A delivery robot's suspension arm swings on a 20 mm pin under each of two frame tubes, and this part carries one end of that pin; 400 are needed a year. Measured from the pin's axis, the floor is 100 mm below, and a steel pad welded under the tube offers a vertical edge 70 mm long from 63 to 78 mm above; the arm's 32 mm bush flanges run against the inner face, and on the outer side the pin's 46 mm flange needs two M5 threads, 17 mm either side of the axis on a level line. Each end of the pin brings up to 3,000 N vertically or lengthwise and, when the tyres skid in a turn, 1,000 N sideways, and the two ends must line up closely enough for the pin to slide in by hand; keep 60 mm free above the floor.

The sideways thrust decides the thickness. It bends the part over 63 mm, from the pin to the underside of the pad. In 10 mm plate, 70 mm wide, that gives 1,000 x 63 / 1,167 = 54 MPa, well inside S235. The loads in the plate's own plane matter less: 3,000 N on 20 x 10 mm of bore is 15 MPa, and lengthwise it bends the plate to 3,000 x 63 / 8,167 = 23 MPa.

I laser-cut a plain plate, as wide as the pad is long, so that a weld can run along the whole edge. It ends 26 mm below the pin with 16 mm corners, which leaves 74 mm to the floor.

Welding pulls the plates out of line, so the 20 mm hole isn't finished beforehand. It is drilled and reamed to H8 through both plates of a pair on the welded frame. The two M5 threads go right through the 10 mm, and every plate has them, so one piece serves inside and outside, left and right.

CAD program (build123d, mm):

```python
"""Rocker cheek. About the pin. Both cheeks of a rocker are reamed in line on the welded frame."""

from build123d import *

SIDES = (-1, 1)
WHEEL_D = 200
RAIL_LOW = 178
PAD_T = 10
PIN_D = 20
PIN_HOLES = [(s * 17, 0) for s in SIDES]
CHEEK_L = 70
CHEEK_BELOW = 26


def rod(d, start, end, points=((0, 0),), plane=Plane.XY, mode=Mode.ADD):
    """Cylinders square to a plane, between two heights over it."""
    with Locations([plane.location * Pos(u, v, (start + end) / 2) for u, v in points]):
        Cylinder(d / 2, abs(end - start), mode=mode)


def bore(d, start, end, points=((0, 0),), plane=Plane.XY):
    rod(d, start, end, points, plane, Mode.SUBTRACT)


def prism(sketch, start, end, plane=Plane.XY, mode=Mode.ADD):
    """A sketch extruded between two heights over a plane."""
    extrude(plane.offset(start) * sketch, amount=end - start, dir=plane.z_dir, mode=mode)


def outline(*corners):
    """A polygon of (x, y) or, where the corner is rounded, (x, y, radius)."""
    with BuildSketch() as sketch:
        with BuildLine():
            Polyline([c[:2] for c in corners], close=True)
        make_face()
        for x, y, r in (c for c in corners if len(c) == 3):
            fillet(sketch.vertices().sort_by_distance((x, y, 0))[0], r)
    return sketch.sketch


def plate(sketch, t, *holes):
    """A flat piece with through holes, given as (diameter, places)."""
    with BuildPart() as part:
        prism(sketch, 0, t)
        for d, places in holes:
            bore(d, 0, t, places)
    return part.part


half, top = CHEEK_L / 2, RAIL_LOW - WHEEL_D / 2

result = plate(outline((-half, top), (-half, -CHEEK_BELOW, 16), (half, -CHEEK_BELOW, 16), (half, top)), PAD_T, (PIN_D, [(0, 0)]), (5, PIN_HOLES))
```
